A network card has two of these housings for pluggable modules; 40,000 a year. Datum: mouth's middle on the board, x inward, z up, mm.
- Module space: 14 wide, z 0.5–9.45, 48.55 long; 1 W, 55 °C air.
- Push the module's end (x 47.2 when latched) outward with 11.5–22 N, above a connector 11.2 wide and 5.4 high.
- Plated holes of 1.05: y 7.125 at x 11.6/21.6/31.6/41.6; y −7.125 at x 16.6/26.6/36.6/46.6; y ±7.125 at x 34.4/39.1; x 48.675 at y 0/±4.8. No soldering heat.
- A 0.25 floor snaps on from below, underside z 0.25; its flaps outside the walls have windows 1.7 wide, up to z 2.9, at the five foremost holes.
- Signals cross the rear at y ±2.4, needing 3.2 x 1.
- A light pipe snaps on at x 14.8 and 38.8: ledges z 11.63, slot 1.9, barbs 0.3.
- Take 90 N outward pull.

One folded strip can be housing, ejector and clip, provided it is springy. I choose phosphor bronze, 0.25 mm, spring temper, from a progressive die and nickel-plated. The shell is a U open below, so it leaves the die and drops over the connector.

Fifteen legs, 1.12 mm wide with a slotted eye, press into the 1.05 mm holes without heat. Over each of the five foremost legs a 1.6 mm standoff locates the floor's window with 0.05 mm each side, and a lanced clasp leans out 20 degrees to catch the window's top.

Behind x 42.5 both walls run on as springs. Their arms start at z 5.6, just over the connector, and the latched module bends them about 0.65 mm, for an estimated 12 N together. Two low ears from the rear flap close the walls beneath them, and two notches clear the signals.

Two roof tabs stand up with 1.7 mm necks and 2.7 mm heads, whose shoulders catch the pipe's barbs. Eight 2.1 mm holes vent the roof.

CAD program (CadQuery, mm):

```python
"""Cage."""

from math import cos, radians, sin
import cadquery as cq

CAGE_L, CAGE_W, CAGE_H = 48.8, 14, 8.95
CAGE_T, SLIT, LAP_GAP = 0.25, 0.3, 0.05
CAGE_R, CROSS_R = 0.5, 0.75  # inside radii of folds along and across the cage
FLOOR_TOP, FLOOR_L, WALL_L = 0.5, 33.4, 42.5
WALL_Y, REAR_X = (CAGE_W + CAGE_T) / 2, CAGE_L - CAGE_T / 2  # middle planes of the sheet
ROOF_Z = FLOOR_TOP + CAGE_H + CAGE_T / 2
LAP_Y = WALL_Y + CAGE_T + LAP_GAP
ROOF_W = CAGE_W - 2 * CAGE_R
SEAM_Z = 0.8
FLAP_X = 7.3
LAND_L = FLAP_X - SLIT
CLASP_Z, CLASP_ANGLE = (1.7, 2.9), 20  # lanced over each front leg
EAR_H, PAIR_ROOM = 1.6, (3.2, 1)  # notches in the rear flap bridge the 10 Gb/s pairs
VENT_D = 2.1
VENTS = [(15.5 + 9 * i, y) for i in range(3) for y in (-4.2, 4.2)] + [(20 + 9 * i, 0) for i in range(2)]
LEG_W = 1.12
LEG_L = 2.4
EYE, EYE_Z, STANDOFF_W = (1.4, 0.35), -0.95, 1.6
FRONT_LEGS = [(11.6, 1), (16.6, -1), (21.6, 1), (26.6, -1), (31.6, 1)]  # x, side
WALL_LEGS = FRONT_LEGS + [(36.6, -1), (41.6, 1)] + [(x, side) for x in (34.4, 39.1) for side in (-1, 1)]
EAR_LEG = (46.6, -1)
REAR_LEGS = (-4.8, 0, 4.8)
TABS = [(14.8, 1), (38.8, -1)]  # x of each upright roof tab, and the side on which it was cut out
TAB_W, TAB_H, TAB_R, TAB_CUT = 2.7, 3, 0.8, (2.4, 2.9)
NECK_W, HEAD_H = 1.7, 0.9  # the neck is a spring, and the head's shoulders catch the light pipe
KICK_X, KICK_KNEE, KICK_TIP = 47.9, 5, (46.65, 3.6)  # both push 12 N on a latched module and 18 N on one right home
KICK_Z, KICK_TAPER = (EAR_H + SLIT, 5.6, FLOOR_TOP + CAGE_H - CAGE_R), (6.2, 5.4)  # foot, step over the connector, top


def outline(corners):
    """A face from corners (x, y) and rounded corners (x, y, radius)."""
    face = cq.Sketch().polygon([c[:2] for c in [*corners, corners[0]]])
    for x, y, r in (c for c in corners if len(c) == 3):
        face = face.reset().vertices(cq.selectors.NearestToPointSelector((x, y, 0))).fillet(r)
    return face.reset()


def bent(plane, line, start, end, r=CROSS_R, t=CAGE_T):
    """Sheet bent along a middle line in a plane, from start to end along the plane's normal."""
    points = [cq.Vector(*p) for p in line]
    runs = [(b - a).normalized() for a, b in zip(points, points[1:])]
    left, right = [], []
    for i, (p, d, e) in enumerate(zip(points, runs[:1] + runs, runs + runs[-1:])):
        miter = cq.Vector(-d.y - e.y, d.x + e.x) * (t / 2 / (1 + d.dot(e)))
        radii = (), ()
        if 0 < i < len(points) - 1:
            radii = ((r,), (r + t,)) if d.cross(e).z > 0 else ((r + t,), (r,))
        left.append((p.x + miter.x, p.y + miter.y, *radii[0]))
        right.append((p.x - miter.x, p.y - miter.y, *radii[1]))
    return cq.Workplane(plane).workplane(offset=start).placeSketch(outline(right + left[::-1])).extrude(end - start)


def block(x, y, z):
    """A box between two values on each axis."""
    middle = tuple(sum(span) / 2 for span in (x, y, z))
    return cq.Workplane("XY", origin=middle).box(*(abs(b - a) for a, b in (x, y, z)))


def about(middle, width):
    return middle - width / 2, middle + width / 2


SHELL = [(-WALL_Y, 0), (-WALL_Y, ROOF_Z), (WALL_Y, ROOF_Z), (WALL_Y, 0)]
REAR = [(0, ROOF_Z), (REAR_X, ROOF_Z), (REAR_X, 0)]
EARS = [(WALL_L + SLIT, -WALL_Y), (REAR_X, -WALL_Y), (REAR_X, WALL_Y), (WALL_L + SLIT, WALL_Y)]
KICK = [(WALL_L, WALL_Y), (KICK_X, WALL_Y), (KICK_X, KICK_KNEE), KICK_TIP]
CLASP_L = CLASP_Z[1] - CLASP_Z[0]
CLASP = [(WALL_Y, SEAM_Z), (WALL_Y, CLASP_Z[0]),
         (WALL_Y + CLASP_L * sin(radians(CLASP_ANGLE)), CLASP_Z[0] + CLASP_L * cos(radians(CLASP_ANGLE)))]
LEG = [(side * u, z) for side in (-1, 1) for u, z in [(0.4, 0), (LEG_W / 2, -0.6), (LEG_W / 2, -1.2), (0.2, -LEG_L)][::-side]]


def tab_window(x, side):
    root, end, half = x - side * TAB_CUT[0], x + side * TAB_CUT[1], TAB_W / 2 + SLIT
    return outline([(root, -half), (end, -half, TAB_R + SLIT), (end, half, TAB_R + SLIT), (root, half)])


cage = bent("YZ", SHELL, 0, WALL_L, CAGE_R)
for span, z in (((0, LAND_L), FLOOR_TOP), ((LAND_L, FLOOR_L + SLIT), SEAM_Z)):  # seats of the floor
    cage = cage.cut(block(span, about(0, 2 * LAP_Y), (0, z)))
for x, side in FRONT_LEGS:  # standoffs and clasps
    cage = (
        cage.union(block(about(x, STANDOFF_W), about(side * WALL_Y, CAGE_T), (0, SEAM_Z)))
        .cut(block(about(x, STANDOFF_W), about(side * WALL_Y, CAGE_T), (SEAM_Z, CLASP_Z[1])))
        .union(bent("YZ", [(side * y, z) for y, z in CLASP], *about(x, STANDOFF_W), CAGE_R))
    )
for side in (-1, 1):  # each wall runs on as a kick-out spring, whose arm reaches over the connector
    cage = cage.union(bent("XY", [(x, side * y) for x, y in KICK], KICK_Z[0], KICK_Z[2]))
cage = cage.cut(
    cq.Workplane("YZ", origin=(WALL_L, 0, 0))
    .polyline([(side * y, z) for side in (1, -1) for y, z in [*zip(KICK_TAPER, KICK_Z)][::side]])
    .close()
    .extrude(CAGE_L - WALL_L)
)

# rear flap, notched between its legs, with two ears that close the walls under the springs
cage = cage.union(bent("XZ", REAR, *about(0, ROOF_W))).union(bent("XY", EARS, 0, EAR_H, CAGE_R))
for y in REAR_LEGS[::2]:
    cage = cage.cut(block(about(REAR_X, CAGE_T), about(y / 2, PAIR_ROOM[0]), (0, PAIR_ROOM[1])))

for plane, origin in [
    *[("XZ", (x, side * WALL_Y, 0)) for x, side in (*WALL_LEGS, EAR_LEG)],
    *[("YZ", (REAR_X, y, 0)) for y in REAR_LEGS],
]:  # press-fit legs
    cage = cage.union(
        cq.Workplane(plane, origin=origin)
        .polyline(LEG)
        .close()
        .moveTo(0, EYE_Z)
        .slot2D(*EYE, 90)
        .extrude(CAGE_T / 2, both=True)
    )

# vents, and two sprung tabs turned up for the light pipe
roof = cq.Workplane("XY", origin=(0, 0, ROOF_Z))
cage = cage.cut(roof.pushPoints(VENTS).circle(VENT_D / 2).extrude(CAGE_T, both=True))
for x, side in TABS:
    window = cq.Workplane("XY", origin=(0, 0, ROOF_Z)).placeSketch(tab_window(x, side)).extrude(CAGE_T, both=True)
    cage = (
        cage.cut(window)
        .union(bent("XZ", [(x - side * TAB_CUT[0], ROOF_Z), (x, ROOF_Z), (x, ROOF_Z + TAB_H)], *about(0, NECK_W)))
        .union(block(about(x, CAGE_T), about(0, TAB_W), (ROOF_Z + TAB_H - HEAD_H, ROOF_Z + TAB_H)))
    )
cage = cage.edges("|X").edges(">Z").fillet(TAB_R)

result = cage
```
